Under each end of a lifting bar's two ribs, a pallet shuttle needs a contact point where a rising steel carrier picks the bar up; there are eight in a shuttle, 2,400 a year. The rib is 16 mm wide with its underside 92 mm above the underside of the shuttle's lane wheels, the carrier's top starts at 62 from there and must touch after rising 23 mm, and it covers only 12 mm of the rib's width. The carrier is pushed up by a roller 14 mm wide, which lies nearer the shuttle's centreline but is centred on the contact as measured along the bar, and one foot may have to take 5 kN if its neighbour does not touch.

The height follows from the motion: 92 - 62 - 23 = 7 mm. The width follows the rib, 16 mm, so the weld runs along flush sides.

What I choose is the length along the bar. At 10 mm the foot stays within the 14 mm that the roller covers in that direction, so the load does not tilt the carrier along the bar. The contact is then 10 x 12 mm, and 5 kN gives 42 MPa, little for S355.

The cheapest form to make is a slice: 16 x 10 flat bar, sawn into 7 mm lengths and tumbled. The saw cut is the dimension that matters, as it decides whether all the feet touch together. S355 welds readily to the rib, and the foot is painted with the finished bar.

The part in build123d (millimetres):

```python
"""Bar foot. Along the bar it is in line with the roller that lifts the carrier, so that the load doesn't tilt the carrier that way.

The origin is the middle of the block; x runs along the bar, z up.
"""

from build123d import *

HEIGHT = 125
WHEEL_D = 100
FLANGE_D = 110
AISLE_D = 110
RAIL_STEP, RAIL_CLEAR, FLANGE_H = 10, 8, (FLANGE_D - WHEEL_D) / 2  # the aisle rails lie RAIL_STEP under the lane rails
AISLE_DROP = RAIL_STEP + RAIL_CLEAR + FLANGE_H  # so that the lane wheels' flanges pass over their rails
AISLE_Z = AISLE_D / 2 - AISLE_DROP
BAR_T = 6
GRIP_T = 2
BAR_Z = HEIGHT - GRIP_T - BAR_T
RIB_W = 16
RIB_H = 25
REST_Z = BAR_Z - RIB_H
CARRIER_H, CHANGE = 60, AISLE_DROP  # CHANGE: the stroke before the carriers meet the bars; the other 41 lift the pallet
CARRIER_Z = AISLE_Z - CARRIER_H / 2
FOOT_L = 10
FOOT_H = REST_Z - CARRIER_Z - CARRIER_H - CHANGE

with BuildPart() as part:
    Box(FOOT_L, RIB_W, FOOT_H)

result = part.part
```
